When a snow blade hits a fixed edge its lower edge swings back on two hinges. On the blade's side each hinge is a lug, welded upright to a 5 mm steel plate behind the blade. That lug is your part: 20 a year.

The pivot axis lies 25 mm behind the plate's rear face. That face is curved, bulging rearward with a 395 mm radius, and the lug stands square to it, along the curve. The pivot is a bronze sleeve, 17.7 mm outside. It passes through a fork whose inner faces are 8 mm apart, and the lug needs about 1 mm of play on each side. Bolt heads, 16 mm across flats, sit on the plate 34 mm to either side of the lug.

Push and spring together load the pivot with up to 2.1 kN. An angled blade adds 300 N along the pivot. The joint turns through 65 degrees and is greased, but open to slush.

The fork settles the thickness: 8 mm less 1 mm of play a side leaves 6 mm. I cut the lug from 6 mm S355 by laser, so that it welds to the steel plate and can be coated with it.

Round the pivot it has a boss of 17 mm radius with an 18 mm hole, which turns freely on the 17.7 mm sleeve. That leaves 8 mm of metal on each side, and 2,100 / (2 × 8 × 6) = 22 MPa.

From the boss the sides spread to a foot about 64 mm long. The load along the pivot decides that: 300 N at 25 mm bends the thin plate sideways, and over the foot it gives 7,500 / (64 × 6² / 6) = 20 MPa.

The foot's edge is cut to the plate's 395 mm radius, so the lug sits without a gap and stands square for welding. The flat shape stays well clear of the bolt heads.

The part in CadQuery (millimetres):

```python
"""Trip lug, drawn flat from its side: x runs rearward, y up, z through its thickness.

The origin lies off the part: the pivot is at (-316.1, -32.5), and the lug is tilted by BRACKET_AT degrees about BLADE_CENTRE, the centre of the plate's curve.
"""

from math import cos, radians, sin
import cadquery as cq

PLATE = 5
HEAVY = 6
PIVOT_HOLE = 18
TRIP_OUT = 30
TRIP_BOSS = 17
TRIP_FOOT = 32
BLADE_T = 4
BLADE_R = 386
BLADE_CENTRE = (-732, -91)
BLADE_BACK = BLADE_R + BLADE_T
BRACKET_AT = 8


def polar(radius, angle, centre=(0, 0)):
    return centre[0] + radius * cos(radians(angle)), centre[1] + radius * sin(radians(angle))


TRIP_PIVOT, HINGE_BACK = polar(BLADE_BACK + TRIP_OUT, BRACKET_AT, BLADE_CENTRE), BLADE_BACK + PLATE

foot = polar(HINGE_BACK - 2, BRACKET_AT, BLADE_CENTRE)
lug = (
    cq.Workplane("XY")
    .polyline([
        polar(TRIP_FOOT, BRACKET_AT + 90, foot),
        polar(TRIP_BOSS, BRACKET_AT + 64, TRIP_PIVOT),
        polar(TRIP_BOSS, BRACKET_AT - 64, TRIP_PIVOT),
        polar(TRIP_FOOT, BRACKET_AT - 90, foot),
    ])
    .close()
    .extrude(HEAVY)
    .union(cq.Workplane("XY").moveTo(*TRIP_PIVOT).circle(TRIP_BOSS).extrude(HEAVY))
    .cut(cq.Workplane("XY").moveTo(*BLADE_CENTRE).circle(HINGE_BACK).extrude(HEAVY))  # its foot fits the hinge plate
    .cut(cq.Workplane("XY").moveTo(*TRIP_PIVOT).circle(PIVOT_HOLE / 2).extrude(HEAVY))
)

result = lug
```
